In the nose of a small quadcopter a 23 x 24.5 mm circuit board must lie with its underside at z = 14.4 mm, above a shell ledge at z = 11.95, and the part between them also has to secure the camera below (z from the ground, y from the body's middle, nose toward −y). Two 3.2 mm bosses at (±8.8, −13.4) take the board's screws, the upper shell presses the board down at (±6.9, −33), and solder tails hang 1.5 mm under it at y = −13.8. The camera's head is 8 x 8 x 2.6 mm, its back at y = −34 and its top at z = 11.8; a 6 mm wide ribbon rises from it, and a 2 mm foam pad on its back is to be squeezed to 1.4 mm. The head stands in a cradle of shell ribs, open above and behind: those at its sides rise to z = 11.95 and carry the part's front, and two before it stop it toward the nose. Falls from 1 m must not loosen anything; 200,000 a year.

One ABS moulding does both jobs and needs no screws of its own: it drops over the two bosses and is clamped under the board.

The plate is 1.05 mm thick. Two long rails and two short ones stand on it up to z = 14.4. The short ones lie under the points where the shell presses, so that force goes straight through instead of bending the board. A window of 16.5 x 13.5 mm saves about 0.24 g, and a notch 5.5 mm wide at its rear edge clears the solder tails.

At the front, a 6.4 mm notch is open toward the nose, so the tray goes in behind the ribbon with the camera already in place. A short prong on each side of the notch reaches down to the camera's top at z = 11.8.

Behind the camera a wall 6.2 mm wide hangs to z = 4.5, with its face 1.4 mm from the camera's back. It squeezes the foam, which pushes the camera forward without play. The wall's tip is sloped, to ride over the foam as the tray is lowered.

CAD program (CadQuery, mm):

```python
"""Tray. Carries the Wi-Fi board. Two prongs hold the camera down, and a wall presses it through its foam against the cradle's front ribs."""

import math
import cadquery as cq

WALL = 0.95  # of the shells, thin for lightness
DRAFT = 0.75
DECK_Z = 11
FLOOR_Z = DECK_Z + WALL
BRIDGE_Y = -33
PRESS_X = 6.9
BOARD_Z = 14.4
WIFI_Y, WIFI = -22, [(8, -35.5), (11.5, -33.4), (11.5, -11)]
WIFI_SCREWS, BOSS_D = [(8.8, -13.4), (-8.8, -13.4)], 3.2
RAIL_X, TRAY_T = 10.4, 1.05
TAIL_NOTCH = (5.5, 5)  # in the tray, for the link socket's solder tails, which stand 1.5 under the Wi-Fi board
LINK_SOCKETS = [(0, -6.2), (0, -13.8)]
RIBBON_NECK = 6
CAMERA_Y = -34
CAMERA_Z = 7.8
CAMERA = (8, 2.6)
CAMERA_PAD, CAMERA_GAP = (6, 5, 2), 1.4  # foam behind the camera, squeezed to this gap


def peg(at, z0, z1, d, draft=DRAFT):
    """A round boss or core pin, d across at z0, that narrows toward z1."""
    tip = d - 2 * abs(z1 - z0) * math.tan(math.radians(draft))
    return cq.Workplane(obj=cq.Solid.makeCone(d / 2, tip / 2, abs(z1 - z0), cq.Vector(*at, z0), cq.Vector(0, 0, z1 - z0)))


def rib(at, z0, z1, size, draft=DRAFT):
    """A rib or pocket of that size at z0, which narrows toward z1."""
    plane = cq.Plane(origin=(*at, z0), xDir=(1, 0, 0), normal=(0, 0, z1 - z0))
    return cq.Workplane(plane).rect(*size).extrude(abs(z1 - z0), taper=draft)


def window(at, size, radius):
    """A cutter for an opening through the plate, with round corners."""
    return cq.Workplane("XY", origin=(*at, FLOOR_Z)).rect(*size).extrude(TRAY_T).edges("|Z").fillet(radius)


front, (width, back), top = CAMERA_Y - CAMERA[1] - 0.4, WIFI[-1], FLOOR_Z + TRAY_T
wall_y, wall_z = CAMERA_Y + CAMERA_GAP, CAMERA_Z - CAMERA_PAD[1] / 2 - 0.8

half = [(width, back + 0.5), (width, -30.5), (PRESS_X + 0.9, BRIDGE_Y), (PRESS_X + 0.6, BRIDGE_Y - 1.6), (5.8, front)]
tray = (
    cq.Workplane("XY", origin=(0, 0, FLOOR_Z))
    .polyline([(-x, y) for x, y in half] + half[::-1])
    .close()
    .extrude(TRAY_T)
    .edges("|Z")
    .fillet(1)
    .cut(window((0, WIFI_Y - 1), (16.5, 13.5), 2))
    .cut(window((0, LINK_SOCKETS[1][1] - 1.5), TAIL_NOTCH, 1))  # open to the window
    # open to the front, so that the tray goes in behind the ribbon
    .cut(window((0, CAMERA_Y - 2.4), (RIBBON_NECK + 0.4, 5.2), 0.4))
)

for side in (1, -1):
    tray = (
        tray.union(rib((side * RAIL_X, WIFI_Y - 0.8), top, BOARD_Z, (1.2, 14.4)))
        .union(rib((side * (PRESS_X - 0.3), BRIDGE_Y), top, BOARD_Z, (1.2, 2)))
        .union(rib((side * (CAMERA[0] / 2 - 0.35), CAMERA_Y - CAMERA[1] / 2), FLOOR_Z, CAMERA_Z + CAMERA[0] / 2, (0.6, 2)))
    )
for at in WIFI_SCREWS:
    tray = tray.cut(peg(at, FLOOR_Z, top, BOSS_D + 0.2))

# the wall's tip is sloped, to ride over the foam
slope = (
    cq.Workplane("YZ", origin=(0, wall_y, wall_z + 1))
    .polyline([(1.2, -2), (-0.6, 1), (-0.6, -2)])
    .close()
    .extrude(CAMERA_PAD[0], both=True)
)
wall = rib((0, wall_y + 0.55), FLOOR_Z, wall_z, (CAMERA_PAD[0] + 0.2, 1.2), draft=0.6).cut(slope)

result = tray.union(wall)
```
